- Closes the front of an indexing unit and holds its spindle's front bearings. Two units per station: 200 a year.
- Datum: spindle axis and housing front; z inward, x lengthwise.
- Housing: recess 4 mm deep, x -29.5 to 49.5, 57 mm wide, corner radius 5.5; bore 55 mm behind it, open toward +x, where the slides' room, 48 mm wide, runs on to x 41.2. M4 threads at x -24 and 44, y ±23. Grease arrives at x 0, y -27.5, z 7, from a 3 mm hole.
- Spindle flange: 42 mm across, back at z 2. Behind it come a 2.75 mm washer and a thrust bearing 20 x 35 x 3, then a needle bearing 20 x 26 x 10. Shaft seal 42 x 52 x 4 in front.
- A rotating carrier begins at z -5.
- A slide guide rests at z 15, centred by its 32 mm bore; M3 screws at x 3, y ±23.1, reaching 5.2 mm; 3 mm pin at x 21.5. Its slide moves across the spindle's bearing from z 19.05 inward.
- Load: 800 N inward at 63.5 mm radius, or 2.2 kN radial, toward +x.

Everything here must share one axis: bearing, spigot and the boss that centres the slide guide. These are bored and milled in one set-up, and the front seats follow from the other side.

Depth is short. The thrust bearing ends at z 7.75 and the needle bearing starts at z 8.75, which leaves a web of 1 mm that backs one and stops the other. The boss round the needle bearing has 3 mm of wall. Such sections, and a firm press fit for the thin bearing cup, call for steel; C45 needs no hardening, since nothing runs on it directly.

Axial load presses the 4 mm plate into its recess, so the four countersunk M4 screws only keep it there. Radial load goes through the 55 mm spigot, which surrounds more than half of the bearing. The bore has no wall for 61° either side of +x, where this load points, so the spigot bears on the walls beside the gap, with 2.3 kN on each.

In front, a collar holds the seal and ends at z -4, 1 mm clear of the carrier. A 2 mm hole leads grease from the housing to the thrust bearing.

The model, in OpenSCAD:

```openscad
// Index cover.

$fn = 180;

PITCH = 0.5;  // ISO coarse thread, M3
CORE = 2.5;  // tap drill, M3
CLEAR = 4.5;  // M4
DRILL_POINT = 140;
LEAD = 0.5;  // lead-in chamfers
RUN = 0.04;  // running clearance, taken off the shaft
TIGHT = 0.02;
COLLAR_H = 4;
FEED_AT = [12.5, 23];
GREASE_WAY_Z = 5.8;
GUIDE_BACK = -8;
GUIDE_BOSS = 32;
GUIDE_SCREWS = [for (s = [-1, 1]) [3, s * 23.1]];
GUIDE_PIN_X = 21.5;
GUIDE_PIN_D = 3;
GUIDE_PIN_IN = 5;
ROOM_FRONT = FEED_AT[1] + GUIDE_BACK;
NEEDLE_D = 26;
NEEDLE_L = 10;
THRUST_D = 35;
THRUST_T = 3;
FLANGE_WASHER_T = 2.75;
FRONT_THRUST_Z = 2;
FRONT_WEB_Z = FRONT_THRUST_Z + FLANGE_WASHER_T + THRUST_T;
WEB_BORE = 21;
FRONT_CUP_Z = 8.75;
FRONT_SEAT = NEEDLE_D - 0.02;
// the cover lies behind the carrier
COVER_FROM = -29.5;
COVER_TO = 49.5;
COVER_W = 57;
COVER_T = 4;
COVER_SPIGOT = 55;
COLLAR_D = 55;
LIP_SEAL_D = 52;
COVER_SCREWS = [for (x = [-24, 44], y = [-23, 23]) [x, y]];
FLANGE_D = 42;

spigot = COVER_SPIGOT - RUN;
boss = GUIDE_BOSS - RUN;
top = FRONT_CUP_Z + NEEDLE_L;
eps = 0.01;

module window(x0, x1, y0, y1, radius) {
    offset(r = radius) offset(delta = -radius)
        translate([x0, y0]) square([x1 - x0, y1 - y0]);
}

// A profile of [diameter, z] about the z axis.
module turned(corners) {
    rotate_extrude() polygon([for (c = corners) [c[0] / 2, c[1]]]);
}

// The holes start at the origin; z points out of the face.

// A hole with a flat floor, or through, and its lead-in.
module bore(d, depth, lead = 0) {
    translate([0, 0, -depth]) cylinder(d = d, h = depth + eps);
    if (lead > 0)
        translate([0, 0, -lead])
            cylinder(r1 = d / 2, r2 = d / 2 + lead + eps, h = lead + eps);
}

// A blind hole that ends in the drill's point.
module drill(d, depth) {
    point = d / 2 / tan(DRILL_POINT / 2);
    turned([[0, -depth - point], [d, -depth], [d, eps], [0, eps]]);
}

// A blind thread, drilled some pitches deeper.
module tap(d, depth, pitches = 3) {
    bore(d, depth);
    drill(CORE, depth + pitches * PITCH);
}

// For ISO 10642.
module countersink(d, through) {
    bore(CLEAR, through + eps, lead = (2.24 * d - CLEAR) / 2);
}

difference() {
    union() {
        linear_extrude(COVER_T)
            window(COVER_FROM + 0.1, COVER_TO - 0.1, 0.1 - COVER_W / 2, COVER_W / 2 - 0.1, 5.5);
        turned([
            [0, -COLLAR_H], [COLLAR_D, -COLLAR_H],
            [COLLAR_D, COVER_T / 2], [spigot, COVER_T / 2],
            [spigot, ROOM_FRONT], [boss, ROOM_FRONT],
            [boss, top], [0, top]
        ]);
    }

    for (p = COVER_SCREWS)
        translate(p) rotate([180, 0, 0]) countersink(4, COVER_T);

    // Seats of seal and bearings, the front guide's screws and pin, and the grease way
    translate([0, 0, -COLLAR_H]) rotate([180, 0, 0]) bore(LIP_SEAL_D, COLLAR_H, lead = LEAD);
    rotate([180, 0, 0]) bore(FLANGE_D + 1, FRONT_THRUST_Z + 0.5);
    rotate([180, 0, 0]) bore(THRUST_D + 1, FRONT_WEB_Z);
    translate([0, 0, top]) bore(FRONT_SEAT, NEEDLE_L, lead = LEAD);
    translate([0, 0, top]) bore(WEB_BORE, top);
    for (p = GUIDE_SCREWS)
        translate([p[0], p[1], ROOM_FRONT]) tap(3, 6);
    translate([GUIDE_PIN_X, 0, ROOM_FRONT]) drill(GUIDE_PIN_D - TIGHT, GUIDE_PIN_IN + 1);
    translate([0, -COVER_SPIGOT / 2, GREASE_WAY_Z]) rotate([90, 0, 0]) bore(2, 10);
}
```
